A mechanical fingertip needs a soft skin that grips objects, looks like a finger and closes the spring's opening in the body beneath.

Positions run from the joint's pivot toward the tip, with the finger straight.

- The rigid body starts at 3.4 mm on the back; its palm side is cut back for the joint, and starts at about 11 mm. It is 17.2 × 16 mm (width × height) at 16 mm, 14.6 × 13.6 at 28 mm and 12.2 × 11 at 39 mm, and ends in a dome at 45 mm.
- The joint bends 90° toward the palm. A fixed cup then stands in the way: it starts 6 mm behind the pivot and has a radius of 9.4 mm there, growing to 10.4.
- Pinch force is 5 N at the tip.
- The wearer's clinic replaces it when worn, without tools.
- It meets skin, sweat and food.
- 300 a year.

Silicone grips well, tolerates skin and food, and stretches enough to pull on without glue. The skin is 1 mm thick and stays put by its own tension: all round its girth, its inside is moulded 0.4 mm smaller than the body. Only 0.08 mm, which is 0.16 mm across the width, couldn't be relied on: moulded silicone varies by about ±0.2 mm and the printed nylon body by about ±0.3 mm, so some skins would sit loose and slip off in a grip. The stretch of 0.8 mm across the width, 5 to 7%, exceeds both tolerances together. It is pressed round a mandrel, which forms the closed tip and leaves one open end.

The palm side decides the shape of that end. At 90° the palm face swings back against the fixed cup, so anything deeper than 6 mm below the pivot line and nearer than about 9.4 mm to the joint would be pinched. I cut the palm side away at 45°: at 6 mm depth the skin starts at 9.5 mm, and lower down it starts farther out. Pulled on, this edge is stretched up to 0.4 mm deeper, so at 6 mm depth it may start at 9.1 mm. It still clears the cup: at that depth there is skin only at the sides, at least 6 mm from the middle, where the round cup reaches just √(9.4² − 6²) = 7.2 mm. On the back it begins at 5.6 mm.

A crease at 20 mm and a nail 10 mm wide are sunk 0.25 mm into the back, which gives the look of a finger and still leaves 0.75 mm of wall.

The part in CadQuery (millimetres):

```python
"""Tip cover."""

import math
import cadquery as cq

COVER_WALL = 1
MARK_DEPTH = 0.25
TIP_ROWS = [(3, -9.3, 9.3, -9.3, 9.3, 2.2), (16, -9.5, 9.5, -9, 8.8, 2.3), (28, -8.2, 8.2, -8.4, 7, 2.3), (39, -7, 7, -8.2, 4.6, 2.3)]
TIP_COVER_START, TIP_DOME, TIP_MARKS = 5.6, 7, ((20,), (39.5, 10))
TIP_CREASE = 3.5  # the cover's palm side is cut back at 45 degrees from here, to clear the fixed cup
COVER_SHRINK = 0.32  # moulded so much smaller round its girth than it is worn, the cover's inside is 0.4 smaller than the body, and grips it
MOULD_ROWS = [(x, y0 + COVER_SHRINK, y1 - COVER_SHRINK, z0 + COVER_SHRINK, z1 - COVER_SHRINK, fullness) for x, y0, y1, z0, z1, fullness in TIP_ROWS]


def polar(r, angle):
    return r * math.cos(math.radians(angle)), r * math.sin(math.radians(angle))


def wide(width, middle=0):
    return middle - width / 2, middle + width / 2


def ring(x, y0, y1, z0, z1, fullness):
    """A superellipse square to X."""
    bulge = lambda v: math.copysign(abs(v) ** (2 / fullness), v)
    fine = [cq.Vector(0, (y1 - y0) / 2 * bulge(c), (z1 - z0) / 2 * bulge(s)) for c, s in (polar(1, a - 90) for a in range(361))]
    run = [0]
    for a, b in zip(fine, fine[1:]):
        run.append(run[-1] + (b - a).Length)
    centre = cq.Vector(x, (y0 + y1) / 2, (z0 + z1) / 2)
    points = []
    for k in range(24):
        s = run[-1] * k / 24
        i = sum(r <= s for r in run) - 1
        points.append(centre + fine[i] + (fine[i + 1] - fine[i]) * ((s - run[i]) / (run[i + 1] - run[i])))
    return cq.Wire.assembleEdges([cq.Edge.makeSpline(points, periodic=True, parameters=list(range(25)))])


def even(rows, count=22):
    """Rows at even steps, on curves that pass through the given ones and never overshoot them."""
    steps = [math.hypot(b[0] - a[0], sum(abs(v - u) for u, v in zip(a[1:5], b[1:5])) / 4) for a, b in zip(rows, rows[1:])]
    rates = [[(v - u) / h for u, v in zip(a, b)] for a, b, h in zip(rows, rows[1:], steps)]
    slopes = [rates[0], *([2 * p * q / (p + q) if p * q > 0 else 0 for p, q in zip(a, b)] for a, b in zip(rates, rates[1:])), rates[-1]]
    out = []
    for i in range(count):
        s, k = i * sum(steps) / (count - 1), 0
        while k < len(steps) - 1 and s > steps[k]:
            s, k = s - steps[k], k + 1
        t, h = s / steps[k], steps[k]
        out.append([(1 + 2 * t) * (1 - t) ** 2 * a + t * (1 - t) ** 2 * h * p + t * t * (3 - 2 * t) * b + t * t * (t - 1) * h * q
                    for a, b, p, q in zip(rows[k], rows[k + 1], slopes[k], slopes[k + 1])])
    return out


def skin(rows, wall, dome):
    """A smooth body through rows, less a wall all round; a dome of that depth closes its last row."""
    rows = [(x, y0 + wall, y1 - wall, z0 + wall, z1 - wall, fullness) for x, y0, y1, z0, z1, fullness in rows]
    before, (x, y0, y1, z0, z1, fullness) = rows[-2:]
    droop = (z0 + z1 - before[3] - before[4]) / 2 / (x - before[0])
    for angle in (15, 30, 45, 60, 72, 83):
        size, ahead = polar(1, angle)
        ahead *= dome - wall
        rows.append((x + ahead, *wide((y1 - y0) * size, (y0 + y1) / 2), *wide((z1 - z0) * size, (z0 + z1) / 2 + droop * ahead), fullness))
    return cq.Workplane(obj=cq.Solid.makeLoft([ring(*r) for r in even(rows, 24)]))


def sleeve_form(rows, dome, start, marks):
    """A cover's outside, with the creases and the nail that are sunk in its back."""
    creases, (nail_x, nail_w) = marks
    middle = lambda x: sum(min(rows, key=lambda row: abs(row[0] - x))[3:5]) / 2
    sunk = (
        cq.Workplane("XY", origin=(nail_x, 0, middle(nail_x) + 1))
        .rect(nail_w + 1, nail_w)
        .extrude(30)
        .edges("|Z")
        .fillet(3)
    )
    for x in creases:
        sunk = sunk.union(cq.Workplane("XY", origin=(x, 0, middle(x) + 1)).rect(0.8, 30).extrude(30))
    sunk = sunk.cut(skin(rows, MARK_DEPTH, dome))
    before_start = cq.Workplane("YZ").rect(40, 40).extrude(start)
    return skin(rows, 0, dome).cut(before_start).cut(sunk)


def sleeve(rows, dome, start, marks):
    """A silicone cover, open at start."""
    return sleeve_form(rows, dome, start, marks).cut(skin(rows, COVER_WALL, dome))


def tip_crease():
    """What is cut from a tip cover's palm side."""
    return (
        cq.Workplane("XZ")
        .polyline([(0, TIP_CREASE), (0, -12), (TIP_CREASE + 12, -12)])
        .close()
        .extrude(15, both=True)
    )


cover = sleeve(MOULD_ROWS, TIP_DOME, TIP_COVER_START, TIP_MARKS).cut(tip_crease())

result = cover
```
